Road wheels carry a tracked machine on the inside of its rubber belt. Lengths count from the track's middle plane; outboard is positive.

- The axis runs 75 mm above the belt's inner face.
- Pairs of guide horns on the belt reach 33 mm to each side of the middle and stand 22 mm high. They must pass through the wheel without touching it.
- The wheel sits on a knurled metal hub, 54.08 mm in diameter, from -62 to +65. The hub goes in from outboard and must not pass through.
- A cap 80 mm in diameter and 20 thick closes the hub at +65, with three M6 × 35 screws on a 66 mm circle. It should not stand out beyond the wheel.
- The frame's face is at -90. The axle stands out from it, with a collar 38 mm in diameter that ends at -68.
- The hub's inboard bearing and seal, 47 mm in diameter, go in from inboard when the hub is already in the wheel.
- Load: 390 N in normal running, 2 kN on a stone, at 110 rpm.
- Grit, mud and water.
- 400 a year. There is no money for moulds.

Without a mould, a round part in this number is turned from rod. Cast nylon (PA6) doesn't rust and needs no separate tyre.

It is a twin wheel, 150 mm across and 170 wide. That leaves 5 mm to the frame. The waist between the treads is 72 mm wide, which gives the horns 3 mm on each side. Its diameter of 62 mm leaves 22 mm beyond the horns' tips and a 4 mm wall round the hub, which backs it up.

Both faces are dished by 20 mm. The outboard dish takes the cap flush with the rim. The inboard one makes room for the axle's collar, which ends 3 mm short of the dish's floor.

The bore is 54 mm, so the hub presses in by 0.08 mm and its knurl bites. At the inboard end a lip 3 mm thick narrows the bore to 48 mm and stops the hub; the cap shuts it in from the other side. The inboard bearing and the seal pass through the lip with 0.5 mm all round.

The cap's M6 holes are 18 mm deep. The screws reach 15 mm into them.

The model, in build123d:

```python
"""Road wheel."""

import math
from build123d import *

UP = (Align.CENTER, Align.CENTER, Align.MIN)
ROAD_D = 150
WHEEL_W = 170
RIM, RIM_EDGE, RIM_STEP, DISH, DISH_DRAFT = 8, 2, 3, 20, 3
WAIST_W = 72
WAIST_D = 62
CAP_PCD = 66
CAP_SCREWS = 3
CAP_THREAD = 18
HUB_TUBE_D = 54
LIP_D = 48
LIP_T = 3
WEB = WHEEL_W / 2 - DISH  # the dish's floor, from the track's middle
HUB_IN = LIP_T - WEB


def polar(radius, degrees):
    return Vector(radius * math.cos(math.radians(degrees)), radius * math.sin(math.radians(degrees)))


def ring(pcd, count, start=0):
    """Points on a bolt circle."""
    return [tuple(polar(pcd / 2, start + 360 * k / count))[:2] for k in range(count)]


def turned(points):
    """Half section (radius, height) of a round piece."""
    with BuildSketch(Plane.XZ) as section:
        Polygon(*points, align=None)
    return section.sketch


def circles(part, diameter, *heights):
    """The round edges of a diameter at these heights."""
    edges = part.edges().filter_by(GeomType.CIRCLE)
    return [e for e in edges if abs(2 * e.radius - diameter) < 0.005 and any(abs(e.arc_center.Z - z) < 0.005 for z in heights)]


CAP_HOLES = ring(CAP_PCD, CAP_SCREWS, 105)


def tyre_line(diameter):
    """Tread and face of one half of a twin wheel, from the waist round to the dish's floor."""
    r, face, inner = diameter / 2, WHEEL_W / 2, diameter / 2 - RIM
    return [(r - RIM_EDGE, WAIST_W / 2), (r, WAIST_W / 2 + RIM_EDGE), (r, face - RIM_EDGE), (r - RIM_EDGE, face),
            (inner, face), (inner, face - RIM_STEP), (inner - RIM_STEP, face - RIM_STEP), (inner - RIM_STEP - DISH_DRAFT, WEB)]


diameter = ROAD_D
waist = WAIST_D

half = [(waist / 2, WAIST_W / 2), *tyre_line(diameter), (0, WEB)]
with BuildPart() as wheel:
    revolve(turned([(r, -z) for r, z in reversed(half)] + half), Axis.Z)
    Hole(LIP_D / 2)
    with Locations((0, 0, HUB_IN)):
        Cylinder(HUB_TUBE_D / 2, WHEEL_W, align=UP, mode=Mode.SUBTRACT)
    chamfer(circles(wheel, HUB_TUBE_D, WEB), 0.5)
    with Locations(*[(x, y, WEB) for x, y in CAP_HOLES]):
        Hole(6 / 2, CAP_THREAD)

result = wheel.part
```
